Until a cable goes in, the fibre port of an optical module must stay clean. This plug closes it, and a gloved hand pulls it out.

Datum: the port's axis at the nose face, y=0, outward positive (mm).
- Mouth in the nose: up to 13.3 × 8.0.
- Socket: starts at y=-4.2, 9.75 × 5.25, and narrows to 9.6 × 5.1 at y=-11.2.
- Two plastic hooks, 2.4 high and 8.5 apart, at y=-2.
- Fibre face at y=-10.5, never to be touched. Two 0.7 steel pins at x=±2.3 project from it to y=-8.2.
- Socket, hooks, fibre face and pins are one unit, which may be bonded up to 0.4 further in or out.
- A pull handle outside: posts 13.6 apart, a bar 4.3 above the axis.

It must not fall out in transport. Needed: 200,000 a year.

Grip without a latch means squeeze, so I choose EPDM rubber, pressed in a mould with one side core.

The stem is 9.1 x 5.0 and slides into the socket freely. Four ribs make it 5.6 high, so the socket squeezes each by about 0.2. Narrow ribs keep the push low. The hooks also bear on the stem, by 0.3 a side.

The stem ends at y=-9.5, 1.0 short of the fibre face, or 0.6 where the port is bonded furthest out. The pins reach past that end, so the stem is hollow, 6.8 x 2.7 inside, and they stand in the hollow. The walls are about 1.15, which cures evenly.

The flange is 13.3 x 8.4. The handle's posts and bar allow little more, so at its widest the mouth is covered only line to line.

Outside, a neck 6.4 wide flares to a bar of 11.0 x 6.6, which fingers can hook behind.

CAD program (CadQuery, mm):

```python
"""Dust plug. Origin: the middle of the face that lies on the nose."""

import cadquery as cq

PLUG_FLANGE, PLUG_BODY = (13.3, 1.5, 8.4), (9.1, 9.5, 5.0)
PLUG_RIB_X, PLUG_RIB_R, PLUG_RIB_H = 3.1, 0.5, 0.3  # the socket squeezes each rib by 0.2
PLUG_GRIP, PLUG_BAR, PLUG_L = (6.4, 8.4, 3.4), (11.0, 2.3, 6.6), 9.6


def bar(width, height, y0, y1, r, draft=0):
    """A rectangle across the port's axis at y0 that narrows by its draft toward y1."""
    return (
        cq.Workplane("ZX", origin=(0, y0, 0))
        .rect(height, width)
        .extrude(y1 - y0, taper=draft)
        .edges(">>Y[1]")
        .fillet(r)
    )


neck, flare, thick = PLUG_GRIP
bar_y = PLUG_L - PLUG_BAR[1]

flange = bar(PLUG_FLANGE[0], PLUG_FLANGE[2], 0, PLUG_FLANGE[1], r=0.7).edges(">Y").fillet(0.6)
root = bar(neck + 0.4, thick + 2.4, 0, PLUG_FLANGE[1] + 0.7, r=0.9).edges(">Y").fillet(0.6)
grip = (
    cq.Workplane("XY", origin=(0, 0, -thick / 2))
    .polyline([
        (-neck / 2, 0),
        (neck / 2, 0),
        (neck / 2, 3.6),
        (flare / 2, bar_y + 0.5),
        (-flare / 2, bar_y + 0.5),
        (-neck / 2, 3.6),
    ])
    .close()
    .extrude(thick)
    .edges("|Z")
    .edges(">>Y[1]")
    .fillet(3)
    .edges("not (|Z or |X)")
    .fillet(0.6)
)
end = bar(PLUG_BAR[0], PLUG_BAR[2], bar_y, PLUG_L, r=1.5).edges("<Y or >Y").fillet(0.5)

# hollow stem, with four ribs that grip in the socket
stem = bar(PLUG_BODY[0], PLUG_BODY[2], 0, -PLUG_BODY[1], r=0.8).edges("<Y").chamfer(0.3)
ribs = (
    cq.Workplane("XZ")
    .rarray(2 * PLUG_RIB_X, PLUG_BODY[2] + 2 * (PLUG_RIB_H - PLUG_RIB_R), 2, 2)
    .circle(PLUG_RIB_R)
    .extrude(PLUG_BODY[1] - 0.4)
    .edges("<Y")
    .fillet(0.4)
)
hollow = bar(PLUG_BODY[0] - 2.3, PLUG_BODY[2] - 2.3, -PLUG_BODY[1], -1, r=0.6, draft=1)

result = flange.union(root).union(grip).union(end).union(stem).union(ribs).cut(hollow)
```
